Each slide has an open toothed belt whose two ends are gripped against flat steel ears, and this is the block that does the gripping. Take the ear's face as the datum. The belt lies with its back on it: HTD profile, 3 mm pitch, 9 mm wide, 1.24 mm thick behind the teeth, with teeth 1.17 mm high.

The ear is 19 mm long and 19.6 mm high, and has two 3.4 mm holes in its middle, 6.5 mm above and below the belt's centre line. Screws come through from behind. The belt's other strand runs 14.5 mm from the ear's face, and the channel round the block is 24.5 mm high. A stalled motor pulls with 144 N. The grip must not depend on how hard a fitter tightens the screws. That makes 6,000 blocks a year.

Belt teeth want a matching row of grooves, and a toothed 6063 extrusion gives them for the price of a saw cut. Slices 19.6 mm high then need only one milled channel, two threads and a brushing.

Six grooves at 3 mm pitch share the pull, so each tooth carries 144 / 6 = 24 N. They are 1.3 mm deep for a 1.17 mm tooth.

The grip is set by the block's shape. A channel 10.6 mm wide takes the 9 mm belt. The lands above and below it stand 1.05 mm beyond the tooth tips and seat on the steel ear. The belt's 1.24 mm back is therefore squeezed by 15%, and further tightening only presses metal on metal.

The channel's cutter also takes off the extrusion's rounded tooth tips, and leaves square edges that would bite into the belt between its teeth. These edges, and those at the channel's two ends, are therefore brushed round after milling, to about 0.2 mm. Of the 1.1 mm between two grooves, 0.7 mm stays flat to press on the belt.

The M3 threads run through the lands, 6.5 mm from the centre, just clear of the belt's edges. The block stands 7.05 mm off the ear, about half the way to the other strand.

The part in CadQuery (millimetres):

```python
"""Belt clamp."""

import cadquery as cq

BELT_PITCH = 3
GROOVE_R = 0.95
GROOVE_DEEP = 1.3
TIP_R = 0.25
BRUSHED_R = 0.2  # on the edges that the channel's cutter leaves square
CLAMP_TEETH = 6
CLAMP_H = 19.6
CLAMP_T = 6
CLAMP_SCREW_Z = 6.5
CLAMP_WAY, CLAMP_LAND = 10.6, 1.05  # the lands seat on the steel ear with the belt's back squeezed 15%
CLAMP_L = CLAMP_TEETH * BELT_PITCH + 1

# y = 0 is the tips of the teeth; the lands stand out beyond them.
grooves = (
    cq.Workplane("XY", origin=(0, -CLAMP_LAND, 0))
    .rarray(BELT_PITCH, 1, CLAMP_TEETH, 1)
    .slot2D(2 * (GROOVE_DEEP + CLAMP_LAND), 2 * GROOVE_R, 90)
    .extrude(CLAMP_H / 2, both=True)
)
clamp = (
    cq.Workplane("XY", origin=(0, -CLAMP_LAND, 0))
    .box(CLAMP_L, CLAMP_T + CLAMP_LAND, CLAMP_H, centered=(True, False, True))
    .edges("|Z")
    .fillet(0.4)
    .cut(grooves)
)
clamp = (
    clamp.edges("|Z")
    .filter(lambda e: abs(e.Center().y + CLAMP_LAND) < 0.01 and abs(e.Center().x) < CLAMP_L / 2 - 0.5)
    .fillet(TIP_R)
)

channel = cq.Workplane("XY", origin=(0, -CLAMP_LAND, 0)).box(
    CLAMP_L, CLAMP_LAND, CLAMP_WAY, centered=(True, False, True)
)
clamp = clamp.cut(channel)
clamp = clamp.edges("|Z").filter(lambda e: abs(e.Center().y) < 0.01).fillet(BRUSHED_R)  # tooth tips in the channel

screw_holes = (
    cq.Workplane("XZ", origin=(0, -CLAMP_LAND, 0))
    .pushPoints([(0, z) for z in (-CLAMP_SCREW_Z, CLAMP_SCREW_Z)])
    .circle(3 / 2)
    .extrude(-(CLAMP_T + CLAMP_LAND))
)
result = clamp.cut(screw_holes)
```
